Please design the cross member that carries the rear of a heavy steel chamber inside a sheet-metal oven case. Measure x from the case's left side, y back from its front, and heights from the top of the floor sheet.

The chamber's two supports rest at height 16, at x 179 and 551, y 347. Each is held by an M6 button-head screw (head 10.5 across, 3.3 high), which is put in from below through a 16 mm hole in the floor. Allow 150 N down at each.

The case's feet are at x 26 and 526, also y 347. Their M5 screws stand 2.8 above the floor, in nuts 8.7 across. The floor is 590.2 wide between its side flanges, with 1.2 inside corners. A partition crosses at height 17. Stay between y 323 and 375. The case is welded up and then powder coated. We need 2,000 a year.

The member has to bridge the foot screws, leave room for a key under each support screw, and end up welded into the case. A top hat does all three. I fold it from 2 mm DC01, laser cut, which spot-welds to the floor and takes the same powder coat.

The crown is 16 high and 24 wide. Inside it is 20 wide and 14 high, which clears the foot nuts and lets the 10.5 mm screw heads in. Feet 11 mm wide on both sides take the spot welds and bring the width to 46. The length of 587 leaves 1.6 at each end, so the feet clear the floor's bent corners.

The left support stands 153 from its foot. That gives 14.8 N m, or about 34 MPa at the section weakened by the screw hole. The two holes are 8 mm, so the M6 screws have 1 mm all round to find the chamber's supports.

CAD program (OpenSCAD, mm):

```openscad
// Bearer. Carries the chamber's supports over the rear feet
// Origin: on the floor sheet, at x 297.5 (the middle of the 595 wide case) and y 347.

$fn = 96;

WIDTH = 595;
BEARER_H = 16;
BEARER_CROWN = 24;
BEARER_W = 46;
BEARER_HOLE = 8;
RAIL_T = 2;
RAIL_L = WIDTH - 8;
CX = 365;
SUPPORT_FOOT_X = 186;
eps = 0.01;

// Unit normal to the left of the way from p to q.
function left(p, q) = [p.y - q.y, q.x - p.x] / norm(q - p);

function turned(v, angle) =
    [v.x * cos(angle) - v.y * sin(angle), v.x * sin(angle) + v.y * cos(angle)];

// Arc round one corner, at a depth into the metal; a and b are the normals before and after it.
function bend(t, corner, a, b, depth) =
    let (
        reach = cross(a, b) > 0 ? 2 * t : -t,
        centre = corner + (a + b) * reach / (1 + a * b),
        angle = atan2(cross(a, b), a * b),
        steps = ceil($fn * abs(angle) / 360)
    )
    [for (i = [0 : steps]) centre + turned(a, angle * i / steps) * (depth - reach)];

// One face of the sheet, from end to end.
function sheet_face(t, points, depth) =
    let (
        last = len(points) - 1,
        lefts = [for (i = [0 : last - 1]) left(points[i], points[i + 1])]
    )
    [
        points[0] + lefts[0] * depth,
        for (i = [1 : last - 1])
            each bend(t, points[i], lefts[i - 1], lefts[i], depth),
        points[last] + lefts[last - 1] * depth
    ];

// Section of folded sheet, inner radius t. The points follow one face; the metal lies to their left.
module bent(t, points) {
    near = sheet_face(t, points, 0);
    far = sheet_face(t, points, t);
    polygon(concat(near, [for (i = [len(far) - 1 : -1 : 0]) far[i]]));
}

// The corners of a bearer's section about y, from its front web to its rear edge.
function top_hat(y, t) =
    let (half = BEARER_CROWN / 2 - t, crown = BEARER_H - t)
    [[y - half, 0], [y - half, crown], [y + half, crown], [y + half, 0], [y + BEARER_W / 2, 0]];

module bearer() {
    difference() {
        rotate([90, 0, 90])
            linear_extrude(height = RAIL_L, center = true)
                bent(RAIL_T, concat([[-BEARER_W / 2, 0]], top_hat(0, RAIL_T)));

        for (side = [-1, 1])
            translate([CX - WIDTH / 2 + side * SUPPORT_FOOT_X, 0, BEARER_H - RAIL_T - eps])
                cylinder(d = BEARER_HOLE, h = RAIL_T + 2 * eps);
    }
}

bearer();
```
